- Plain bearing for a servo's output shaft. One design must serve two places, so 400,000 are needed a year.
- Lower place: fixed on a plastic stub, 6.11 mm across and 2.8 mm high, standing on a shoulder. A glass-filled nylon gear with an 8.58 mm bore turns round the outside and rests on the top end, 3.0 mm above the shoulder.
- Upper place: fixed in a plastic seat, 8.47 mm across and 3.0 mm deep. A 6.0 mm journal of the same gear turns inside, over 2.8 mm of the length, and the gear's shoulder may touch the lower end.
- The gear's end float of 0.2 mm depends on both bushes' length.
- Load up to 133 N sideways in a jam; up to 67 rpm, part turns only.
- Greased, damp air, 0 to 50 °C.

Two places with opposite duties can share one ring if both its surfaces can either grip or run. An outside of 8.5 mm and a bore of 6.08 mm do that: each fixed side is 0.03 mm tight, each running side has 0.08 mm of play. The play is generous because pressing, damp and temperature take up part of it.

Acetal slides well against glass-filled nylon and takes up little water. In the upper place 133 N over 6 × 2.8 mm is 8 MPa, moderate for slow part turns. The wall is 1.2 mm.

The length is 3.0 mm, and both end faces count toward the gear's float, so a gate stub may stand on neither. The gate therefore sits on the floor of a notch across one end, 2 mm wide and 0.5 mm deep. The bush can then go in either way up. Outer edges have 0.2 mm chamfers to lead it into its seat. The bore and outside need precision moulding, to about 0.01 mm.

The model, in build123d:

```python
"""Bush. One is pressed on the deck's stub and the output gear runs on it; one is pressed into the top cover round the journal."""

from build123d import *

GATE_ROOM_W, GATE_ROOM_DRAFT = 2, 30
JOURNAL_D = 6
BUSH_D = 8.5
BUSH_H = 3
BUSH_LEAD = 0.2
UPPER_PLAY = 0.08
BUSH_GATE_R, BUSH_NOTCH_L, BUSH_NOTCH_DEPTH = 3.6, 3, 0.5  # the gate lies in a notch across one end
BUSH_BORE = JOURNAL_D + UPPER_PLAY
UP = (Align.CENTER, Align.CENTER, Align.MIN)


def bush_notch():
    """Keeps the vestige of the bush's gate off its seat and its thrust face, whichever way up it goes in."""
    with BuildPart() as notch:
        with BuildSketch():
            with Locations((BUSH_GATE_R, 0)):
                Rectangle(BUSH_NOTCH_L, GATE_ROOM_W)
        extrude(amount=BUSH_NOTCH_DEPTH, taper=GATE_ROOM_DRAFT)
    return notch.part


with BuildPart() as bush:
    Cylinder(BUSH_D / 2, BUSH_H, align=UP)
    chamfer(bush.edges().filter_by(GeomType.CIRCLE), BUSH_LEAD)
    Cylinder(BUSH_BORE / 2, BUSH_H, align=UP, mode=Mode.SUBTRACT)
    add(bush_notch(), mode=Mode.SUBTRACT)

result = bush.part
```
